This part carries the turning servo of a small desktop robot arm that pupils build. Measure from the turning axis and the part's underside.

The servo hangs below, shaft up and on the axis. Its body is 23 x 12 mm, long side fore and aft, with its middle 5.5 mm ahead of the axis, and it rises 4 mm above the underside. Its tabs bear on the underside. A collar pulls them up with two M3 screws, 11 mm to each side of the body's middle. Four M3 posts come up from the base, 24 mm ahead of and behind the axis and 24 mm to each side, and end 3.5 mm above the underside. The turret sweeps past at 5.5 mm.

Turret, arm and load weigh under 2 N and tip the part with 0.17 N m. We need 3,000 a year and have no money for tooling.

A flat plate does the whole job, and at 3,000 a year without tooling it is laser-cut from 3 mm acrylic. That thickness lets the posts come 0.5 mm through, so they engage its full depth, and leaves 2.5 mm below the turret.

The posts and collar screws cut their own threads in 2.6 mm holes, so nothing is tapped and no nuts are needed on top. The tipping moment puts 0.17 / 0.048 = 3.5 N on a pair of posts, which is little for such threads.

The plate is 56 mm square with 4 mm corners. This leaves 4 mm from each post's centre to the edges, only 1.3 screw diameters, so the posts must not be forced. The servo window is 23.4 x 12.4 mm, for 0.4 mm of play. The centres of the collar holes keep 4.8 mm from it.

The model, in OpenSCAD:

```openscad
// Swivel plate.

$fn = 96;

T = 3;
PILOT = 2.6; // a plain M3 screw cuts its own shallow thread, whose friction locks it
CORNER_R = 4;
SERVO_L = 23;
SERVO_W = 12;
SERVO_PLAY = 0.4; // in its window
SERVO_MID = (SERVO_L - SERVO_W) / 2; // from the shaft to the middle of the case
COLLAR_SCREW = 11; // the screws keep over 1.5 d from the window; further out they would bend the collar
SWIVEL_SCREWS = [-COLLAR_SCREW, COLLAR_SCREW];
POST = 24;
SWIVEL_PLATE = 56;

// Window and collar pilots for a servo whose shaft stands at the origin, its case towards -y.
module servo_seat(screws) {
    translate([0, -SERVO_MID]) {
        square([SERVO_W + SERVO_PLAY, SERVO_L + SERVO_PLAY], center = true);
        for (x = screws)
            translate([x, 0])
                circle(d = PILOT);
    }
}

module plate() {
    difference() {
        offset(r = CORNER_R)
            square(SWIVEL_PLATE - 2 * CORNER_R, center = true);
        for (x = [-POST, POST], y = [-POST, POST])
            translate([x, y])
                circle(d = PILOT);
    }
}

linear_extrude(height = T)
    difference() {
        plate();
        servo_seat(SWIVEL_SCREWS);
    }
```
